Please draw the rail that ties a console's two legs together close under the cabinet. One is used at the front, in full view, and one at the rear: 4,000 a year.

The legs' inner faces are 1,192 apart. At each end the leg offers, measured from the rail's hidden face (the one towards the cabinet's middle) and from the cabinet's underside:
- a connecting bolt, 9 from the face and 27.5 down, whose head reaches 34 into the rail and is gripped by a 15 x 13.5 cam;
- two 8 x 30 dowels, 12.5 from the face, 10.5 and 44.5 down, standing out 19.

The rail keeps the legs from folding and takes about 70 N from above at two points, each 355 from an end. Leave at least 80 clear above the floor, which is 150 below the cabinet. No fittings may show from outside.

Being in full view, the rail is solid oak, planed to 25 x 55 mm, varnished, with its long edges rounded 1.5 mm. It ends 95 mm above the floor. Bending is slight: 70 N x 355 mm is 25 Nm, or 2.0 N/mm² in this section.

Both cam bores go into the hidden face, 34 mm from the ends. At 13.5 mm deep they leave 11.5 mm of oak, so nothing breaks through to the outside. An 8 mm bore from each end brings the bolt's head to the cam.

The dowels stand 17 mm above and below the bolt, which leaves 9 mm of wood between the holes. They stop the rail from turning about its single bolt. Their holes are 20 deep, 1 mm more than needed, so the rail's end closes tight on the leg. It is cut to length and then bored from the face and both ends.

The model, in CadQuery:

```python
"""Stretcher. The inner face, with the cams, lies at y = 0; z = 0 is at mid-height, 27.5 below the cabinet's underside."""

import cadquery as cq

WIDTH = 1500
BOARD = 18
EASE = 1.5  # radius on the edges
LEG_T = 3 * BOARD
LEG_INSET = 100
STRETCHER_H = 55
STRETCHER_T = 25  # solid oak
DOWEL_D, DOWEL_L, DOWEL_IN_FACE, DOWEL_SPAN = 8, 30, 11, 34
CAM_D, CAM_H, CAM_REACH, CAM_AXIS = 15, 13.5, 34, 9  # 15 mm cam, 34 mm bolt
BOLT_BORE = 8
END_ROOM = 1  # a dowel hole is this much deeper than the dowel reaches


def pair(span):
    return (-span / 2, span / 2)


LEG_X = WIDTH / 2 - LEG_INSET - LEG_T

stretcher = (
    cq.Workplane("XY")
    .box(2 * LEG_X, STRETCHER_T, STRETCHER_H, centered=(True, False, True))
    .edges("|X")
    .fillet(EASE)
)

cams = (
    cq.Workplane("XZ")
    .pushPoints([(x, 0) for x in pair(2 * (LEG_X - CAM_REACH))])
    .circle(CAM_D / 2)
    .extrude(-CAM_H)
)
stretcher = stretcher.cut(cams)

for side in (-1, 1):
    end = cq.Workplane("YZ", origin=(side * LEG_X, 0, 0))
    bolt = (
        end.pushPoints([(CAM_AXIS, 0)])
        .circle(BOLT_BORE / 2)
        .extrude(-side * CAM_REACH)
    )
    dowels = (
        end.pushPoints([(STRETCHER_T / 2, z) for z in pair(DOWEL_SPAN)])
        .circle(DOWEL_D / 2)
        .extrude(-side * (DOWEL_L - DOWEL_IN_FACE + END_ROOM))
    )
    stretcher = stretcher.cut(bolt).cut(dowels)

result = stretcher
```
